- Right-hand wall of a breaker's spring mechanism, which is built on the bench and slid in from the front.
- Datum (y back, z up); inner face at x 28.
- Beams: faces at z 66 and 284, 6.6 mm holes at x 47, y 27 and 51.
- Main shaft (48, 243), already in place; it turns in a half liner, which needs a 30 mm seat open to the rear.
- Cam shaft (0, 108): bush 23 mm outside, 2.4 kN.
- Hatchet pin (4, 213): 9.9 mm.
- Trip shaft (-13.8, 246.6): ball bearing 19 mm outside, 490 N. The hatchet latches on it by 0.9 mm.
- Toggle pin (52.2, 203.2): 14 mm head, inserted from this side last.
- Button plate: tenons 3 x 10 mm at y -33.5, z 190 and 216.
- M5 pivot screws: (-18, 264), (-24.4, 215.5), (-20, 140).
- Trip actuator: M3 screws at (-3, 193), (19, 193).
- Spring post, 4 mm: (30, 170).
- Wiring tied at (46, 158), (22, 232).
- 1,500 a year.

Many pivots of the mechanism end in this wall, so their distances matter more than its outline. It is laser-cut from 4 mm S235 and bent; seats, pivots and threads are then made in one jig, so bending can't shift them. With a latch overlap of only 0.9 mm, that decides whether the breaker holds.

The web is 100 mm deep, from y -38 to 62, to reach the button plate in front and the main shaft behind. A 28 mm foot at each end turns away from the cam and has two 8.7 mm holes for clinch nuts, so the screws go in from outside the beams.

Two notches open to the rear. The 30 mm one holds the liner and slides with it over the main shaft. The 18 mm one lets the toggle pin's head through with 2 mm all round.

The bearing seat is 18.99 mm, a light press on the 19 mm ring. The cam shaft's bush bears with 2400 / (23 x 4) = 26 N/mm², so mild steel is enough. Slots for two cable ties hold the wiring.

The part in OpenSCAD (millimetres):

```openscad
// Right frame. The toggle's pin goes in through the notch in its back.
// Drawn with its inner face at x = 0, which stands at x 28 in the breaker; y and z are the breaker's.

$fn = 96;

function polar(centre, radius, angle) = centre + radius * [cos(angle), sin(angle)];

CLINCH_HOLE = 8.7;
SHEET = 3;
POLE_FRONT = 68;
UPPER_WEB = 284;
LOWER_WEB = 66;
FRAME_TIES = [[46, 158], [22, 232]];
SHAFT = [48, 243];
LEVER_R = 40;
LEVER_OPEN = -84;
LEVER_PIN = polar(SHAFT, LEVER_R, LEVER_OPEN);
FRAME_T = 4;
FRAME_FRONT = -38;
FOOT_L = 28;
FOOT_SCREW_Y = [27, 51];
FOOT_SCREW_X = 19;
CAM_SHAFT = [0, 108];
HATCHET = [4, 213];
HATCHET_RIM = 38;
HATCHET_TIP = 118;
TRIP_SHAFT = polar(HATCHET, HATCHET_RIM, HATCHET_TIP);
TRIP_TURN = 18;
PADDLE_L = 16.5;
BEARING_SEAT = 18.99;
PADDLE_END = polar(TRIP_SHAFT, PADDLE_L, -90 - TRIP_TURN / 2);  // latched
STEM_TIP = PADDLE_END[0] - 4;
BUTTON_PLATE_Y = -35;
BUTTON_TENONS = [190, 216];
HATCHET_POST = [30, 170];
POST_D = 4;
STATE_FLAG = [-18, 264];
ROCKER = [STEM_TIP - 4, 215.5];
ACTUATOR_SCREWS = [[-3, 193], [19, 193]];
TRIP_LEVER = [-20, 140];

FOOT_BACK = 62;
FOOT_FRONT = 16;
FOOT_RISE = 12;
eps = 0.01;


module rect(u0, u1, v0, v1) {
    translate([u0, v0]) square([u1 - u0, v1 - v0]);
}

module window(centre, width, height) {
    translate(centre) square([width, height], center = true);
}

module discs(diameter, centres) {
    for (centre = centres) translate(centre) circle(d = diameter);
}

module rounded_square(size, radius) {
    offset(r = radius) offset(delta = -radius) square(size);
}

// A cable tie goes round the bar between each pair.
module tie_slots(centres) {
    for (centre = centres, side = [-1, 1])
        translate(centre + [side * 7.5 / 2, 0])
            offset(r = 1) square([1, 4], center = true);
}

module shaft_notch(radius, reach = 30) {
    discs(2 * radius, [SHAFT]);
    rect(SHAFT[0], SHAFT[0] + reach, SHAFT[1] - radius, SHAFT[1] + radius);
}

module button_mortises() {
    for (z = BUTTON_TENONS)
        window([BUTTON_PLATE_Y + SHEET / 2, z], SHEET + 0.2, 10.2);
}

// The bent strip in (x, z), its outer corner at the origin.
module foot_section() {
    intersection() {
        square([FOOT_L, FOOT_RISE]);
        difference() {
            rounded_square(2 * FOOT_L, 2 * FRAME_T);
            translate([FRAME_T, FRAME_T]) rounded_square(2 * FOOT_L, FRAME_T);
        }
    }
}

// A foot for clinch nuts, bent toward +x, its outer face at z = 0.
module foot() {
    difference() {
        translate([0, FOOT_BACK, 0]) rotate([90, 0, 0])
            linear_extrude(FOOT_BACK - FOOT_FRONT) foot_section();
        for (y = FOOT_SCREW_Y)
            translate([FOOT_SCREW_X, y, -eps])
                cylinder(d = CLINCH_HOLE, h = FRAME_T + 2 * eps);
    }
}

// The upright plate in (y, z).
module web() {
    difference() {
        rect(FRAME_FRONT, 62, LOWER_WEB + 10, UPPER_WEB - 10);
        shaft_notch(15);
        discs(23, [CAM_SHAFT]);
        hull() discs(18, [LEVER_PIN, [POLE_FRONT, LEVER_PIN[1]]]);
        discs(10, [HATCHET]);
        discs(BEARING_SEAT, [TRIP_SHAFT]);
        discs(5, [STATE_FLAG, ROCKER, TRIP_LEVER]);
        discs(POST_D, [HATCHET_POST]);
        discs(3.4, ACTUATOR_SCREWS);
        tie_slots(FRAME_TIES);
        button_mortises();
    }
}

union() {
    rotate([90, 0, 90]) linear_extrude(FRAME_T) web();
    translate([0, 0, UPPER_WEB]) mirror([0, 0, 1]) foot();
    translate([0, 0, LOWER_WEB]) foot();
}
```
